- Keeps glue drips and fingers off the guide rails under a moving table. It stays still while the table's saddle passes round it.
- Datum: deck top, on the centre line.
- Saddle opening: 121 wide, from 9 to 28 above the deck. The whole cover must pass through it.
- Held only at its ends, by plates 502 apart, each with 3.2 holes at ±54.5 across and 23.5 up.
- Load: a hand leaning on the middle, 50 N, must not press it onto the saddle.
- Epoxy, hardener and solvent wiped off daily.
- 200 a year.

With no support for 502 mm and 1 mm of air below, stiffness decides. A flat strip 117 mm wide and 2.5 mm thick would sag about 12 mm under 50 N. Turned-down edges, 17 mm deep overall, raise the section to roughly 5,900 mm⁴, and the sag falls to 0.3 mm.

The shape is constant along its length, so it is a 6063-T6 extrusion, cut to length. It leaves 2 mm to the saddle at each side and 1 mm above and below.

Both top corners are thickened inside into solid ribs. They take the M3 end threads, 8 mm deep, so nothing has to be welded or riveted on and the top has no holes for glue to enter. The outer top edges are rounded to 3 mm for wiping.

The part in CadQuery (millimetres):

```python
"""Y cover."""

import cadquery as cq

PITCH = {3: 0.5, 4: 0.7, 5: 0.8, 6: 1.0}
DIE_R = 0.5  # corners of extrusions
CROSS_T = 10
AXIS_L = 450
Y_COVER_W = 117
Y_COVER_LOW = 10
Y_COVER_TOP = 27
END_BLOCK = 16
Y_COVER_L = AXIS_L + 2 * (CROSS_T + END_BLOCK)
COVER_PORTS = [(-54.5, 23.5), (54.5, 23.5)]
BACK = 1
FRONT = -1


def both_sides(half):
    """A symmetric outline from its right half."""
    return half + [(-x, y) for x, y in reversed(half)]


def holes(side, y, points, d, depth):
    return cq.Workplane("XZ", origin=(0, y, 0)).pushPoints(points).circle(d / 2).extrude(side * depth)


def tapped(side, y, points, m, depth):
    """A blind thread over its tap drill."""
    pitch = PITCH[m]
    drill = round((m - pitch) * 20) / 20
    return holes(side, y, points, m, depth).union(holes(side, y, points, drill, depth + 2 * pitch))


def y_cover_section():
    out, wall, port = Y_COVER_W / 2, 2.5, 7.5
    half = [(out, Y_COVER_TOP), (out, Y_COVER_LOW), (out - wall, Y_COVER_LOW), (out - wall, Y_COVER_TOP - port), (out - port, Y_COVER_TOP - port + 1),
            (out - port - 1, Y_COVER_TOP - wall)]
    return cq.Workplane("XZ").polyline(both_sides(half)).close()


cover = (
    y_cover_section()
    .extrude(-Y_COVER_L)
    .edges("|Y and (not >Z)")
    .fillet(DIE_R)
    .edges("|Y and >Z")
    .fillet(3)
)
for side, y in ((FRONT, 0), (BACK, Y_COVER_L)):
    cover = cover.cut(tapped(side, y, COVER_PORTS, 3, 8))

result = cover
```
